In an air-cooled battery module, fans at the front must draw air only through a window in the cell stack's end plate. This part closes every other way past the plate.

Heights are from the tray's inside floor, widths about its middle.

- The case is 373 mm wide inside up to 48 mm high, then 377 mm. The lid's underside is at 228 mm.
- The end plate's ribs end flush, over 352 mm of width and up to 195 mm high. Two straps, 25 x 1 mm, run across them. The plate's air slots fill 31 mm of width, from 11.5 to 191.5 mm.
- Two feet stand out of the plate, 117 mm to each side: 22 mm wide, 8.5 mm high. On each lies a washer 1.2 mm thick that comes within 2.5 mm of the plate.
- Above 208 mm, live bars and a cover 170 mm wide pass through. The two bars are 40 mm wide and 2.5 mm thick, and cross this part about 49 mm to each side. A wall on the cover, 168 mm wide, stands in this part's plane and shuts the way from 211 mm up to the lid, but for a notch 8 mm wide in its middle for a cable.
- It must not conduct, rattle or scratch the coating.
- 9600 a year.

Only a small fan pressure acts on this seal, but it has to follow a stepped case and touch live parts safely. Closed-cell foam does that: it insulates, blocks air and gives way, also over the straps. I take 5 mm self-adhesive sheet, so it sticks to the end plate without fasteners. At 9600 a year a simple cutting die makes the whole outline in one stroke.

The outline follows the case with about 0.3 mm a side: 372.5 mm wide between the tray's sides, and 376.5 mm from 49 mm up. It ends 0.2 mm under the lid.

The window is 34 x 180 mm. That is 1.5 mm wider than the slots on each side, so a slightly misplaced baffle doesn't choke them. Over each foot a notch 23 mm wide reaches 10.5 mm up, which clears the washer as well. A notch 170.5 mm wide at the top lets the bars and their cover through. The cover's wall shuts most of it, but a floor at 208 mm throughout leaves a slot 2.9 mm high open under that wall, beside and between the bars: about 260 mm², against 4700 mm² of air slots. So the notch's floor lies at 211 mm, where it meets the wall, and at 208 mm only in two cuts 43 mm wide for the bars and one 8 mm wide for the cable. Round the bars and in the cable's cut about 70 mm² stays open, 1.5% of the air slots.

The model, in build123d:

```python
"""Front baffle. Foam that lies on the front end plate at z = 0. y is the height over the tray's underside, which is 2 below its inside floor. It is to leave the fans no other air than that through the end plate's window."""

from build123d import *

def grid(us, vs):
    return [(u, v) for u in us for v in vs]


def pair(apart, middle=0):
    return (middle - apart / 2, middle + apart / 2)


def mid(ends):
    return (ends[0] + ends[1]) / 2


CASE_W = 377
CASE_H = 232
CASE_T = 2
CASE_SIDE = 50
CELL_H = 204.6
POLE_H = 2.6
STACK_FLOOR_T = 1
CELL_Z = CASE_T + STACK_FLOOR_T
CELL_TOP = CELL_Z + CELL_H
POLE_Z = CELL_TOP + POLE_H
END_PLATE_H = 196
END_WINDOW = 34
END_BAY_H = 18.3
END_BAYS = 10
END_RIB = 3
END_FOOT_W = 22
END_FOOT_T = 8.5
END_LIFT = 7
END_SCREW_X = pair(234)
BAFFLE_T = 5
NOSE_W = 170
LINK_T = 2.5
WALL_Z = POLE_Z + LINK_T + 0.4  # lower edge of the wall on the cover's nose
BAR_X, BAR_CUT, CABLE_CUT = pair(98), 43, 8
CUT = Mode.SUBTRACT


def level(z):
    return Plane.XY.offset(z)


def windows(plane, spots, w, h, r, depth):
    with BuildSketch() as outline:
        with Locations(*spots):
            RectangleRounded(w, h, r) if r else Rectangle(w, h)
    extrude(plane * outline.sketch, depth, both=True, mode=CUT)


def baffle_outline():
    """It fills the case from side to side and up to the lid, but for a notch round the cover's nose, cut deeper for the output bars and the cable."""
    with BuildSketch() as outline:
        for w, low in ((CASE_W - 2 * CASE_T - 0.5, CASE_T), (CASE_W - 0.5, CASE_SIDE + 1)):
            with Locations((0, low)):
                Rectangle(w, CASE_H - CASE_T - 0.2 - low, align=(Align.CENTER, Align.MIN))
        corners = outline.vertices().group_by(Axis.Y)
        fillet(corners[0] + corners[-1], 3)
        for x, low, w in ((0, WALL_Z, NOSE_W + 0.5), (0, POLE_Z, CABLE_CUT), *((x, POLE_Z, BAR_CUT) for x in BAR_X)):
            with Locations((x, low)):
                Rectangle(w, CASE_H, align=(Align.CENTER, Align.MIN), mode=CUT)
    return outline.sketch


with BuildPart() as baffle:
    extrude(baffle_outline(), BAFFLE_T)
    windows(level(0), [(0, CASE_T + mid((END_LIFT, END_PLATE_H)))], END_WINDOW, END_BAYS * END_BAY_H - END_RIB, 4, BAFFLE_T)
    windows(level(0), grid(END_SCREW_X, [CASE_T]), END_FOOT_W + 1, 2 * END_FOOT_T + 4, 0, BAFFLE_T)

result = baffle.part
```
